The steerable nose wheel of a 50 kg unmanned aircraft hangs from an upright shaft. That shaft is your part. Measure z up its axis from the height of the wheel fork's pivot; x runs across the aircraft.

From the bottom up it meets:
- the fork's knuckle, with a 14 mm bore from z 3 to its top at 24, cross pin at 14;
- the gas spring's collar, 18 mm bore, z 97 to 113, pin at 105;
- two plain plastic bushes, 18 mm bore, z 113 to 130 and 182 to 199, in which it turns 30° each way;
- the steering arm, 18 mm bore, z 199.2 to 211.2, pin at 205.2.

All pins are 4 mm and lie along x. Keep below z 225. On rough grass the shaft is bent fore and aft by up to 45 N m at the lower bush. Mud and wet grass reach it. Fifteen a year are needed.

The bores set the diameters, so the questions are strength, wear and fit. In solid 18 mm bar, 45 N m gives 45,000 / 569 = 79 MPa. Aluminium 7075-T6 carries that easily at a third of steel's weight. A 12 mm bore would save about 60 g and leave thin walls round the cross pins, so the leg stays solid.

It is turned from 20 mm bar, then ground from the shoulder to the top, since plastic wears quickly on a turned surface, and collar, bushes and steering arm all slide over that length. The running diameter is 17.96 mm. Hard anodising, 30 µm thick, protects it from wet and keeps grit from scoring it in the bushes. Half of the layer grows outward, which adds 0.03 mm to each diameter, so the leg is ground to 17.93 mm and its spigot turned to 13.93 mm beforehand. Only the pin holes are masked.

The lower end steps down to a 13.96 mm spigot. Its shoulder at z 24 seats on the knuckle and sets its height. The spigot ends at z 4, 1 mm short of the socket's floor, so that the shoulder seats first. The leg ends at z 212, just above the steering arm. The 4 mm holes run along x, on the neutral line of the fore-and-aft bending. Both ends are chamfered for assembly.

CAD program (FreeCAD, mm):

```python
"""Nose leg."""

import FreeCAD as App
import Part
from FreeCAD import Vector

LEAD_IN = 0.4
LEG, LEG_SPIGOT, LEG_TOP = 18, (14, 4), 212  # the spigot's diameter and lower end
KNUCKLE_Z = (-9, 24)
STRUT_LENGTH = 105
LEG_SLEEVE_TOP = 198
STEERING_HUB = (28, 12)
LEG_PIN = 4


def rod(diameter, start, end):
    start, end = Vector(start), Vector(end)
    return Part.makeCylinder(diameter / 2, (end - start).Length, start, end - start)


STEERING_HUB_Z = LEG_SLEEVE_TOP + 1.2
LEG_PINS = [(LEG_SPIGOT[1] + KNUCKLE_Z[1]) / 2, STRUT_LENGTH, STEERING_HUB_Z + STEERING_HUB[1] / 2]


def chamfered(shape, z, size):
    """The shape with its circular edge at height z chamfered."""
    return shape.makeChamfer(size, [e for e in shape.Edges if abs(e.CenterOfMass.z - z) < 1e-3])


def cross_pin_hole(z):
    return rod(LEG_PIN, (-30, 0, z), (30, 0, z))


foot = LEG_SPIGOT[1]
spigot = chamfered(rod(LEG_SPIGOT[0] - 0.04, (0, 0, foot), (0, 0, KNUCKLE_Z[1])), foot, LEAD_IN)
leg = chamfered(rod(LEG - 0.04, (0, 0, KNUCKLE_Z[1]), (0, 0, LEG_TOP)), LEG_TOP, 0.8)
leg = leg.fuse(spigot).removeSplitter()
leg = leg.cut([cross_pin_hole(z) for z in LEG_PINS])

result = leg
Part.show(result)
```
